Where the belt of a wheelchair's climbing track turns into its flat lower run, this part guides it from inside, on a fixed 12 mm axle in a fork with 54 mm between its faces. The belt is an AT10, 50 mm wide, kept in line sideways by other wheels; its tooth tips must leave level with a slide rail whose face is 37 mm below the axle, and it doesn't tolerate a plain wheel under 50 mm. Two sealed 6201 bearings (12 x 32 x 10) with a 32 mm spacer between their inner rings are given, the belt runs at 0.4 m/s, and a stair edge under the axle together with belt tension gives about 2,000 N; the two tracks need two a year.

The rail's face fixes the diameter at 2 x 37 = 74 mm, which is also well above the belt's limit of 50. The belt bends only about 40 degrees here and drives nothing, so the surface is plain and the teeth run on their tips. That makes it a simple turned piece in 6061, light and free from rust.

- **Width 52:** 1 more than the belt on each side, and it leaves 1 mm at each fork face for a shim. It needs no flanges, as other wheels guide the belt.
- **Bearing seats:** 10 deep from each end and 0.02 under 32, for a press fit.
- **Middle bore 27:** it leaves a 2.5 mm shoulder for each outer ring. The shoulders are 32 apart, the same as the spacer. Tightening the axle then doesn't load the bearings sideways, as long as the spacer isn't the shorter of the two: turn the shoulders 0 to 0.1 closer together than the spacer measures, and press the second bearing in, by both rings, only until it meets the spacer.

Each bearing carries about 1,000 N at some 90 rpm, which is easy for a 6201.

The model, in CadQuery:

```python
"""Lower idler."""

import cadquery as cq

CHAMFER, PRESS = 0.5, 0.02  # lead-in; a bearing's seat (N7) is so much under the bearing
PULLEY_W = 52
LOWER_D = 74
WHEEL_SEATS = [(32 - PRESS, 10), (27, 32), (32 - PRESS, 10)]

(lower_seat_d, lower_seat_depth), (bore_d, _), (upper_seat_d, upper_seat_depth) = WHEEL_SEATS

result = (
    cq.Workplane("XY")
    .circle(LOWER_D / 2)
    .extrude(PULLEY_W)
    # through bore with a bearing seat in each end
    .faces(">Z")
    .workplane()
    .cboreHole(bore_d, upper_seat_d, upper_seat_depth)
    .faces("<Z")
    .workplane()
    .hole(lower_seat_d, lower_seat_depth)
    # lead-in on the rims and seat mouths, then on the shoulders of the bore
    .faces("<Z or >Z")
    .edges()
    .chamfer(CHAMFER)
    .edges(cq.selectors.RadiusNthSelector(0))
    .chamfer(CHAMFER)
)
```
